Please design the right-hand floor leg of a welding positioner. Measure from the toe line, the centre line and the floor.

The leg's inner face starts 430 mm off the centre line at the toe line and closes in at 16.5 degrees. It ends flat against a rear crossmember whose front face is at 1,325 mm. Two more crossmembers, 100 mm high, butt against the inner face with their backs at 208 and 970 mm. From 960 mm back, a seat plate for the machine's post lies on the leg, 100 mm above the floor. A cap plate closes the toe and slopes up at 32 degrees from the floor. One M16 floor anchor is needed near the toe, reached from outside.

The floor pushes up on the toe with as much as 3 kN. The shop floor is dusty and sometimes wet. We need 60 a year.

The leg is a beam held from 960 mm back and pushed up at its toe, and its neighbours set it 100 mm high. A channel 100 × 40 × 6 in S235 fits that, welds easily and only needs sawing. The bending moment is 3 kN × 1.0 m; over 28 cm³ that is 107 MPa, well under the yield of 235.

The channel's back faces inward, so the crossmembers butt on a flat face. Its open side faces out, where a spanner can reach the anchor. That hole is 18 mm, through the lower flange, 190 mm along the leg and 23 mm from the back.

Two saw cuts do the rest. The toe is mitred 58 degrees from square, which gives the cap its 32-degree slope and leaves no upright end to catch a boot. The rear end is cut at 16.5 degrees, so it lies flat on the rear crossmember.

The model, in OpenSCAD:

```openscad
// Right leg, laid on its back: x runs along it from the toe line, its inner face is z = 0, and the floor is at y = -50.

$fn = 96;
eps = 0.1;

CHANNEL_H = 100;
CHANNEL_W = 40;
CHANNEL_T = 6;
SPLAY = 16.5;
TOE_MITRE = 58;
REAR_CROSS_X = 1325;
LEG_L = REAR_CROSS_X / cos(SPLAY);
TOE_MIDDLE = CHANNEL_H / 2 * tan(TOE_MITRE);
ANCHOR_D = 18;
ANCHOR_FROM_BACK = 23;
LEG_ANCHOR_X = 190;

module channel_profile() {
    difference() {
        translate([-CHANNEL_H / 2, 0])
            square([CHANNEL_H, CHANNEL_W]);
        translate([-CHANNEL_H / 2 + CHANNEL_T, CHANNEL_T])
            square([CHANNEL_H - 2 * CHANNEL_T, CHANNEL_W]);
    }
}

// A sawn channel along x, its back on z = 0 and its flanges up.
// The start is mitred across the back, the end is bevelled up the flanges.
module channel(start, end, mitre, bevel) {
    low = start - 2 * CHANNEL_H;
    high = end + 2 * CHANNEL_H;

    intersection() {
        translate([start - CHANNEL_H, 0, 0])
            rotate([90, 0, 90])
                linear_extrude(end - start + 2 * CHANNEL_H)
                    channel_profile();

        // mitre, seen from above
        translate([0, 0, -CHANNEL_W])
            linear_extrude(3 * CHANNEL_W)
                polygon([
                    [start - CHANNEL_H * tan(mitre), -CHANNEL_H],
                    [high, -CHANNEL_H],
                    [high, CHANNEL_H],
                    [start + CHANNEL_H * tan(mitre), CHANNEL_H]
                ]);

        // bevel, seen from the side
        rotate([90, 0, 0])
            linear_extrude(2 * CHANNEL_H, center = true)
                polygon([
                    [low, -CHANNEL_W],
                    [end + CHANNEL_W * tan(bevel), -CHANNEL_W],
                    [end - 2 * CHANNEL_W * tan(bevel), 2 * CHANNEL_W],
                    [low, 2 * CHANNEL_W]
                ]);
    }
}

module anchor_holes(xs) {
    for (x = xs)
        translate([x, -CHANNEL_H / 2 - eps, ANCHOR_FROM_BACK])
            rotate([-90, 0, 0])
                cylinder(d = ANCHOR_D, h = CHANNEL_T + 2 * eps);
}

difference() {
    channel(TOE_MIDDLE, LEG_L, TOE_MITRE, SPLAY);
    anchor_holes([LEG_ANCHOR_X]);
}
```
